Design the output shaft of a picker's wrist, which turns the gripper by 90°. All heights are below the wrist body's top face.

A 10 × 26 × 8 mm bearing sits at 0.1 to 8.1 mm and a 10 × 22 × 6 mm bearing at 41 to 47 mm. Both inner rings are pressed on. A rack of module 1 crosses at 24 mm, with its pitch line 9 mm from the shaft's axis, and drives with 121 N. The body ends at 50 mm. From 52 mm down, the gripper's block takes the shaft in a 10 mm bore, 19 mm deep, and is held by two M6 set screws at 61 mm. The gripper must always go on at the same angle and must not drop off if a screw works loose a little.

The worst load is a stuck sprue: 188 N sideways at the jaw tips, 241 mm down. Build rate is 800 a year.

The sideways jam decides the steel. Just under the lower bearing it makes 188 N × 194 mm = 36.5 N m on a 9.97 mm shaft, or 375 MPa. Mild steel would bend, so I use 42CrMo4, quenched and tempered.

Gear and shaft are one piece, as there is no room for a key at this size. The blank is turned, then 18 teeth of module 1 are hobbed over a 14 mm face centred on the rack. The shaft beside them is 13 mm, below the 15.5 mm root, so the hob runs out freely. The ends of that 13 mm length are also the shoulders for both bearings.

The journals are 10.005 mm for a light press fit. The end for the gripper is 9.97 mm, so the lower bearing slides over it and the gripper's block goes on by hand.

A flat, 1 mm deep and 10 mm long, takes one set screw and fixes the angle. It stops 3 mm short of the end, and the full diameter left there catches a loose screw.

CAD program (CadQuery, mm):

```python
"""Wrist pinion. Origin on its axis at the wrist body's top face, 0.1 mm above its upper end; z points up. The flat on its stub, toward -x, clocks the gripper's block."""

import math
import cadquery as cq

LEAD = 0.5
WRIST_H = 50
WRIST_LIP = 3
WRIST_MODULE = 1
WRIST_TEETH = 18
WRIST_FACE = 14
RACK_Z = -24
WRIST_SHAFT = 10
WRIST_BEARING_W = 6
WRIST_STUB = 19
TOP_BEARING_W = 8
WRIST_JOURNAL = WRIST_SHAFT + 0.005


def turned(point, degrees):
    a = math.radians(degrees)
    return point[0] * math.cos(a) - point[1] * math.sin(a), point[0] * math.sin(a) + point[1] * math.cos(a)


BACKLASH = 0.06
STUB_FLAT = (3 - WRIST_H - WRIST_STUB, -WRIST_H - 6)


def gear(plane, m, teeth):
    """An involute outline with a tooth on +x."""
    r, angle = m * teeth / 2, math.radians(20)
    base, root = r * math.cos(angle), r - 1.25 * m
    involute = lambda radius: math.tan(a := math.acos(min(base / radius, 1))) - a
    flank = [(q, math.degrees((math.pi * m / 2 - BACKLASH) / (2 * r) + involute(r) - involute(q))) for q in (base + (r + m - base) * k / 4 for k in range(5))]
    step, foot = 360 / teeth, flank[0][1]
    sketch = plane.moveTo(*turned((root, 0), -foot))
    for k in range(teeth):
        a = 360 * k / teeth
        rising = [turned((q, 0), a - w) for q, w in flank]
        falling = [turned((q, 0), a + w) for q, w in reversed(flank)]
        sketch = (
            sketch.lineTo(*rising[0])
            .spline(rising[1:], includeCurrent=True)
            .lineTo(*falling[0])
            .spline(falling[1:], includeCurrent=True)
            .lineTo(*turned((root, 0), a + foot))
            .threePointArc(turned((root, 0), a + step / 2), turned((root, 0), a + step - foot))
        )
    return sketch.close()


w, low, collar, seat = WRIST_BEARING_W, WRIST_H - WRIST_LIP, 13, WRIST_JOURNAL
upper, lower = -RACK_Z - WRIST_FACE / 2 - TOP_BEARING_W, low - w + RACK_Z - WRIST_FACE / 2

shaft = (
    cq.Workplane("XY", origin=(0, 0, -WRIST_H - WRIST_STUB))
    .circle((WRIST_SHAFT - 0.03) / 2)
    .extrude(WRIST_STUB + WRIST_LIP)
    .faces("<Z")
    .chamfer(LEAD)
    .faces(">Z")
    .workplane()
    .circle(seat / 2)
    .extrude(w)
    .faces(">Z")
    .workplane()
    .circle(collar / 2)
    .extrude(lower + WRIST_FACE + upper - 0.1)
    .faces(">Z")
    .workplane()
    .circle(seat / 2)
    .extrude(TOP_BEARING_W)
    .faces(">Z")
    .chamfer(LEAD)
)

teeth = gear(cq.Workplane("XY", origin=(0, 0, RACK_Z - WRIST_FACE / 2)), WRIST_MODULE, WRIST_TEETH).extrude(WRIST_FACE)

flat = (
    cq.Workplane("XY", origin=(-WRIST_SHAFT, 0, STUB_FLAT[0]))
    .box(WRIST_SHAFT / 2 + 1, 2 * WRIST_SHAFT, STUB_FLAT[1] - STUB_FLAT[0], centered=(False, True, False))
)

result = shaft.union(teeth).cut(flat)
```
